The timing board of a television's display gives off radio noise and about 3 W of heat. It needs a metal cover that is earthed to the steel chassis.

Measure from the centre of the board's top face. The board is 122 x 40 mm, with its long side horizontal. M3 screws pass through it into the chassis at 55 mm to the left and right, and your part goes under their heads. A chip 14 mm square and 1.4 mm high sits in the middle. Flat-cable connectors, 36 x 5 mm and 2 mm high, lie along both long edges, centred 17.5 mm above and below the middle; their cables leave straight outward and must stay pluggable. No load but its own weight. One per set, 300,000 a year.

A hat of 0.5 mm zinc-coated steel does the job with two bends at each end. Its feet go under the two screws that hold the board anyway, and these earth it to the chassis.

It is 28 mm wide, which leaves 1 mm to each connector, so cables can be plugged with the shield in place. The raised part is 96 mm long and 6 mm high, 4.1 mm clear of the chip.

A field of 27 holes, 4 mm across, lets the chip's heat out. The webs between them are 4 mm or more, wide enough for the punches of a progressive die.

The long sides stay open for the cables. That is the weak spot, and the set's radio noise has to be measured before the shape is final.

CAD program (FreeCAD, mm):

```python
"""Shield."""

import FreeCAD as App
import Part
from FreeCAD import Vector

CLEAR = 3.5
TIMING_SIZE, TIMING_HOLE = (122, 40), 55
SHIELD_T, SHIELD_W, SHIELD_SPAN, SHIELD_H, SHIELD_HOLE, SHIELD_GRID = 0.5, 28, 96, 6, 4, (8, 10, 3, 9)


def hat(t, width, span, height, length):
    """A strip bent to a hat section along y, standing on z = 0, with bends of radius t."""
    half = [(span / 2, height), (span / 2, t), (length / 2, t), (length / 2, 0), (span / 2 - t, 0), (span / 2 - t, height - t)]
    section = half + [(-y, z) for y, z in reversed(half)]
    points = [Vector(-width / 2, y, z) for y, z in section]
    strip = Part.Face(Part.makePolygon(points + points[:1])).extrude(Vector(width, 0, 0))
    for (a, b), radius in ((((span / 2 - t, height - t), (span / 2, t)), t), (((span / 2, height), (span / 2 - t, 0)), 2 * t)):
        corners = [Vector(0, side * y, z) for y, z in (a, b) for side in (-1, 1)]
        edges = [e for e in strip.Edges if any(e.CenterOfMass.isEqual(c, 1e-5) for c in corners)]
        strip = strip.makeFillet(radius, edges)
    return strip


def drill(diameter, x, y):
    """A vertical cutter through the full height of the shield."""
    return Part.makeCylinder(diameter / 2, SHIELD_H + 2, Vector(x, y, -1))


dx, dy, nx, ny = SHIELD_GRID
holes = [drill(SHIELD_HOLE, (i - (nx - 1) / 2) * dx, (j - (ny - 1) / 2) * dy) for i in range(nx) for j in range(ny)]
holes += [drill(CLEAR, 0, y) for y in (-TIMING_HOLE, TIMING_HOLE)]

result = hat(SHIELD_T, SHIELD_W, SHIELD_SPAN, SHIELD_H, TIMING_SIZE[0]).cut(holes)
Part.show(result)
```
